A cover is needed for the round assembly opening of an oil-filled gearbox on a warehouse vehicle. Distances are from the housing's machined face, inward negative.

- Opening: Ø134 bore, with a lead-in.
- Fixing holes in the housing: eight M6 on a Ø150 circle, the first at 22.5°.
- Inside, a gear of Ø130 turns with its back at −9 mm. In the middle, three screw heads turn within Ø31 and reach −2 mm.
- The gearbox swivels inside a circle of 145 mm radius; its axis lies 102 mm behind the face.
- Oil stands above the opening, so the joint must be tight, and tight again after each opening in the field.
- Knocks from debris on the floor; no working load.
- Yearly need: 400.

Oil stands against this joint all the time and fitters will reopen it, so I seal with an O-ring and not with paste. A Ø133.95 spigot enters the bore by 7 mm and carries a groove 2.8 mm wide with its floor at Ø130.8. That leaves 1.6 mm for a 2 mm cord, a squeeze of 20%.

The spigot ends 2 mm short of the gear's back. The screw heads in the middle come further out, so the inside is hollowed there, about Ø60 wide, to 3 mm beyond the housing face. That leaves 5 mm over the heads. Outside, a low boss rises to 10 mm to keep 7 mm of metal over the hollow.

The flange is Ø162 and 6 mm thick, with eight Ø6.6 holes. Its rim is 135 mm from the swivel axis, inside the 145 allowed. Cast iron in sand gives hollow and boss directly; spigot, groove and flange are turned.

The model, in OpenSCAD:

```openscad
// Side cover.

$fn = 360;

RUN = 0.05;  // running clearance, off the shaft
CLEAR_6 = 6.6;
SIDE_R = 81;
SIDE_BORE = 134;
SIDE_T = 6;
SIDE_SPIGOT = 7;
SIDE_SCREWS = [75, 8, 22.5];  // radius, count, first angle
eps = 0.01;

O_RING_Z = -3.5;
O_RING_GROOVE = [SIDE_BORE - 3.2, 2.8];  // for an O-ring 130 x 2

SIDE_COVER = [
    [0, 3],
    [58, 3, 2.5],
    [64, -SIDE_SPIGOT],
    [SIDE_BORE - RUN, -SIDE_SPIGOT, 0.7],
    [SIDE_BORE - RUN, 0],
    [2 * SIDE_R, 0, 0.5],
    [2 * SIDE_R, SIDE_T, 0.5],
    [86, SIDE_T],
    [76, SIDE_T + 4],
    [0, SIDE_T + 4]
];

function unit(v) = v / norm(v);

// [radius, z] round a turned section that is given as [diameter, z] or [diameter, z, chamfer].
function corners(profile) =
    let (n = len(profile), points = [for (p = profile) [p[0] / 2, p[1]]])
    [
        for (k = [0 : n - 1])
            let (p = points[k])
            if (len(profile[k]) == 2)
                p
            else
                for (j = [k + n - 1, k + 1])
                    p + unit(points[j % n] - p) * profile[k][2]
    ];

// The places of a bolt circle [radius, count, first angle].
module circle_of(pattern) {
    for (k = [0 : pattern[1] - 1])
        rotate([0, 0, pattern[2] + k * 360 / pattern[1]])
            translate([pattern[0], 0, 0])
                children();
}

module half_section() {
    difference() {
        polygon(corners(SIDE_COVER));
        translate([O_RING_GROOVE[0] / 2, O_RING_Z - O_RING_GROOVE[1] / 2])
            square([(SIDE_BORE - O_RING_GROOVE[0]) / 2, O_RING_GROOVE[1]]);
    }
}

module cover() {
    difference() {
        rotate_extrude()
            half_section();
        circle_of(SIDE_SCREWS)
            translate([0, 0, -eps])
                cylinder(d = CLEAR_6, h = SIDE_T + 2 * eps);
    }
}

cover();
```
